- Holds the lower end of an extinguisher's hose against the cylinder, and gives it up to one sideways pull.
- Datum: the cylinder's axis, and the lower edge of a steel bracket on its side.
- Bracket: a bridge 20 mm high and 1.5 mm thick, inner face 95 mm from the axis, over an opening 17 mm wide with 1 mm inside corners. The cylinder behind it has a 90 mm radius.
- Hose: upright, its axis 111.5 mm from the cylinder's. A crimped metal ferrule runs from -2.5 to 20.5 mm, eight-sided, 18.2 mm across flats and 19.4 mm over its corners. Above it is bare rubber, 17 mm across.
- The hose must not slide down when the unit is jolted.
- Fitted by hand, without tools; -30 to +60 °C.
- 200,000 a year.

Springy jaws and a snap fit without tools call for a moulded plastic; PP bends often without cracking, though the cold end needs a test.

Two jaws with an 18.85 mm bore grip the ferrule's 19.4 mm corners. Their opening is 16.8 mm, so they must spread to let it in or out, and flared lips guide it. At the top a lip, 2.5 mm high, narrows to 15.8 mm and bites the 17 mm rubber. It sits 0.5 mm above the ferrule and keeps the hose from sliding down.

For the bracket there is a tongue, 11 x 3 mm, that slides down behind the bridge. A 0.8 mm barb snaps under the lower edge with 0.6 mm of play, and a 3.5 mm top plate rests on the upper edge. Two ribs stand 0.15 mm off the bridge's front, so the clip can hardly rock. A blade of the mould forms the barb through a window in the top plate, which avoids a side core.

The part in OpenSCAD (millimetres):

```openscad
/*
Hose clip, about the hose's axis; +X points to the cylinder's axis.

z = 0 is the clip's top, 23.5 mm above the bracket's lower edge.
*/

$fn = 96;
eps = 0.01;

SHELL_R = 90;
LUG_T = 1.5;
LUG_H = 20;
LUG_GAP = 5;
HOSE_X = -111.5;
CLIP_H = 24;
CLIP_W = 28;
CLIP_T = 2;
CLIP_TOP_T = 3.5;
CLIP_BACK = 9.5;
// the jaws spring on the ferrule's corners
JAW_BORE = 18.85;
JAW_GAP = 16.8;
JAW_FLARE = 25;
// a lip above the ferrule bites the hose's rubber, so that a jolt can't slide it down
LIP_BORE = 15.8;
LIP_H = 2.5;
TONGUE_W = 11;
TONGUE_T = 3;
TONGUE_BARB = 0.8;
TONGUE_NOSE = 3;
CLIP_RIB_Y = 6.5;
CLIP_PLAY = 0.15;
CLIP_END_PLAY = 0.6;
MOULD_DRAFT = 0.6;
WALL_FILLET = 0.6;
BACK_FILLET = 1.5;

// The point at a length and angle from start.
function along(start, length, angle) = start + length * [cos(angle), sin(angle)];

function slope(angle) = tan(angle);

function arc(centre, r, from, to, steps = 12) =
    [for (i = [0:steps]) along(centre, r, from + (to - from) * i / steps)];

BRIDGE_X = SHELL_R + LUG_GAP;
CLIP_SHELL = -HOSE_X - SHELL_R;
CLIP_BRIDGE = -HOSE_X - BRIDGE_X;
TONGUE_X = CLIP_BRIDGE + CLIP_PLAY;
BARB_Z = -CLIP_TOP_T - LUG_H - CLIP_END_PLAY;

bore = JAW_BORE / 2;
half = CLIP_W / 2;
wall = CLIP_BACK + CLIP_T + 0.2;
rib_x = CLIP_BRIDGE - LUG_T - CLIP_PLAY;
throat = [-sqrt(pow(bore, 2) - pow(JAW_GAP / 2, 2)), JAW_GAP / 2];
lean = CLIP_H * slope(MOULD_DRAFT);

// A block that hangs from z = 0 and narrows downwards.
module drafted_block(x, y, h) {
    d = 2 * h * slope(MOULD_DRAFT);
    translate([0, 0, -h])
        linear_extrude(height = h, scale = [x / (x - d), y / (y - d)])
            square([x - d, y - d], center = true);
}

// The room of the mould's blade that forms the tongue's barb.
module clip_window() {
    translate([TONGUE_X - 1.5, 0, eps])
        drafted_block(3, TONGUE_W + 0.6, -BARB_Z);
}

back_turn = atan2(2, 2.5);
fillet_x = wall + WALL_FILLET;

// Half of the clip's outline, drawn in by d.
function side(d) = concat(
    [[CLIP_BACK - 2 + d, 6 - d * tan(back_turn / 2)]],
    arc([CLIP_BACK - BACK_FILLET, 8.5 + BACK_FILLET * tan(back_turn / 2)],
        BACK_FILLET + d, -back_turn, 0),
    arc([CLIP_BACK + BACK_FILLET, half - BACK_FILLET], BACK_FILLET - d, 180, 90),
    [[CLIP_BRIDGE + 1 - d, half - d], [CLIP_BRIDGE + 1 - d, half - CLIP_T + d]],
    arc([fillet_x, half - CLIP_T - WALL_FILLET], WALL_FILLET + d, 90, 180),
    arc([fillet_x, CLIP_RIB_Y + 1.5 + WALL_FILLET], WALL_FILLET + d, 180, 270),
    [[rib_x - d, CLIP_RIB_Y + 1.5 - d], [rib_x - d, CLIP_RIB_Y + d]],
    arc([fillet_x, CLIP_RIB_Y - WALL_FILLET], WALL_FILLET + d, 90, 180)
);

function outline(d, z) = let (s = side(d), n = len(s)) concat(
    [for (p = s) [p[0], -p[1], z]],
    [for (i = [n - 1:-1:0]) [s[i][0], s[i][1], z]]
);

module body() {
    upper = outline(0, 0);
    lower = outline(lean, -CLIP_H);
    n = len(upper);
    polyhedron(
        points = concat(upper, lower),
        faces = concat(
            [[for (i = [n - 1:-1:0]) i]],
            [[for (i = [0:n - 1]) n + i]],
            [for (i = [0:n - 1]) [i, (i + 1) % n, n + (i + 1) % n]],
            [for (i = [0:n - 1]) [i, n + (i + 1) % n, n + i]]
        )
    );
    translate([0, 0, -CLIP_H])
        cylinder(h = CLIP_H, r1 = bore + CLIP_T - lean, r2 = bore + CLIP_T);
}

module hose() {
    bottom_r = bore + (CLIP_H - LIP_H) * slope(MOULD_DRAFT);
    rotate_extrude()
        polygon([
            [0, eps], [LIP_BORE / 2, eps], [LIP_BORE / 2 + 0.3, -LIP_H], [bore, -LIP_H],
            [bottom_r, -CLIP_H], [bottom_r, -CLIP_H - eps], [0, -CLIP_H - eps]
        ]);
}

// the mouth is widest at the bottom
inner = along(throat, 2, -JAW_FLARE);
outer = along(throat, bore, 180 - JAW_FLARE);

module mouth_outline() {
    polygon([
        [0, 0], inner, outer, [-2 * bore, 0],
        [outer[0], -outer[1]], [inner[0], -inner[1]]
    ]);
}

module mouth() {
    hull() {
        linear_extrude(height = eps)
            mouth_outline();
        translate([0, 0, -CLIP_H - eps])
            linear_extrude(height = eps)
                offset(delta = lean)
                    mouth_outline();
    }
}

top_l = CLIP_SHELL - CLIP_BACK - 1.8;

module top() {
    translate([CLIP_BACK + 1 + top_l / 2, 0, 0])
        drafted_block(top_l, CLIP_W + 0.6, CLIP_TOP_T);
}

back = TONGUE_X + TONGUE_T;

module tongue() {
    intersection() {
        rotate([90, 0, 0])
            linear_extrude(height = 2 * TONGUE_W, center = true)
                polygon([
                    [TONGUE_X, 0],
                    [TONGUE_X - lean, BARB_Z],
                    [TONGUE_X - lean - TONGUE_BARB, BARB_Z],
                    [TONGUE_X - lean - TONGUE_BARB, BARB_Z - 0.5],
                    [TONGUE_X + 0.5, BARB_Z - TONGUE_NOSE],
                    [back - 2 * lean, BARB_Z - TONGUE_NOSE],
                    [back, 0]
                ]);
        drafted_block(4 * CLIP_SHELL, TONGUE_W, TONGUE_NOSE - BARB_Z);
    }
}

union() {
    difference() {
        union() {
            difference() {
                body();
                hose();
                mouth();
            }
            top();
        }
        clip_window();
    }
    tongue();
}
```
